Each leg of a roller table is raised by an M16 × 2 jack screw, and this part is the nut it runs in. It sits in the lower end of a rectangular steel post that is 34 × 74 mm inside, with 3 mm inner corner radii. The screw's axis lies on the short centre line, 5 mm from the middle toward one long wall. Another plate starts 17 mm above the post's end. The load is 6 kN upward, and coolant that gets into the post must be able to run out. Yearly need: 900.

A block of S235 flat bar, 33 × 65 mm and 16 mm thick, is welded into the post's mouth along its two long edges. Its thickness gives a thread one diameter long and still leaves 1 mm below the plate above.

Across the post it has 1 mm of room in 34 mm, little enough for the seams to bridge. Along the post it is 9 mm short. With the plate centred, that leaves a 4.5 mm gap at each end where coolant drains, and keeps it clear of the rounded corners.

The hole is off centre: 12 mm from one long edge and 21 mm from the other. With the near edge against its wall, the axis falls 5 mm from the post's middle. The block is sawn and welded in first, then drilled and tapped, so the heat of the seams can't pull the thread out of shape. The thread is masked for coating.

CAD program (build123d, mm):

```python
"""Jack plate. The origin is on the screw's axis; the post's middle is at x = 5."""

from build123d import *

BOX_WALL = 3
FIT_UP = 0.5
POST_W = 40
JACK_D = 16
JACK_IN = 5  # from the post's middle toward one long wall
JACK_PLATE_W, JACK_PLATE_T = 65, 16
JACK_PLATE_X, JACK_PLATE_L = JACK_IN + BOX_WALL - POST_W / 2, POST_W - 2 * (BOX_WALL + FIT_UP)

with BuildPart() as plate:
    with Locations((JACK_PLATE_X, 0)):
        Box(JACK_PLATE_L, JACK_PLATE_W, JACK_PLATE_T, align=(Align.MIN, Align.CENTER, Align.MIN))
    Hole(JACK_D / 2)

result = plate.part
```
